A 25 kg drone lands on three legs, and this is the single one under its tail cone. Its mount is a downward fork with a slot 6.1 mm wide, 60 mm long and 18 mm deep, crossed by two M5 bolts 30 mm apart. Taking the middle of the fork's lower edge as datum, the bolts lie 8 mm above it and the ground 222 mm below. The foot should touch down about 86 mm aft of the datum, to give a long wheelbase. In a 3 g landing it takes 400 N upward, and about 120 N sideways if the aircraft drifts. It stands in the airstream at 100 km/h and in wet grass. Production is 30 a year.

Drift is the load that sizes this leg. A plate that fits the 6.1 mm slot is 6 mm thick, and 120 N × 238 mm, the length of the raked blade, bends it across that thickness: 28.6 N m over 222 mm³ is 129 MPa. Aluminium 7075-T6 yields at about four times that, so a harder landing still leaves the leg straight.

In its own plane the plate is much stiffer. The 400 N acts 86 mm behind the fork and gives about 25 MPa in the 37 mm wide blade. In a drifting landing both loads come together, and the 400 N presses on a foot that has swayed some 15 mm aside, which adds about 25 MPa more. One edge of the blade then sees about 180 MPa, a little over a third of yield.

A flat outline cut by laser is enough, with no bends and no tooling. Edge-on, the plate shows the air only 6 mm. Bare 7075 pits in wet grass, so the leg is painted; at the tab, plate and paint together must stay under 6.1 mm to enter the slot.

The top is a tab 52 mm long and 18 mm high that fills the fork's depth, with two 5.5 mm holes for the bolts. The blade rakes aft and narrows from 40 to 32 mm along the fuselage, and ends in a level foot. Corners are rounded to 2 mm.

The model, in CadQuery:

```python
"""Rear leg, lying flat: X runs aft, Y up, and Z through its thickness.
The ground is at Y = 0, and the middle of the fork's lower edge at X = 272, Y = 222."""

import cadquery as cq

LEG_THICK, LEG_BOLT = 6, 5.5
SOCKET_Y = 272
SOCKET_BOLTS = [(SOCKET_Y - 15, 230), (SOCKET_Y + 15, 230)]
REAR_LEG = [(246, 240), (246, 222), (252, 222), (342, 0), (374, 0), (292, 222), (298, 222), (298, 240)]
radius = 2

result = (
    cq.Workplane("XY")
    .polyline(REAR_LEG)
    .close()
    .extrude(LEG_THICK)
    .edges("|Z")
    .fillet(radius)
    .faces(">Z")
    .workplane(origin=(0, 0, 0))
    .pushPoints(SOCKET_BOLTS)
    .hole(LEG_BOLT)
)
```
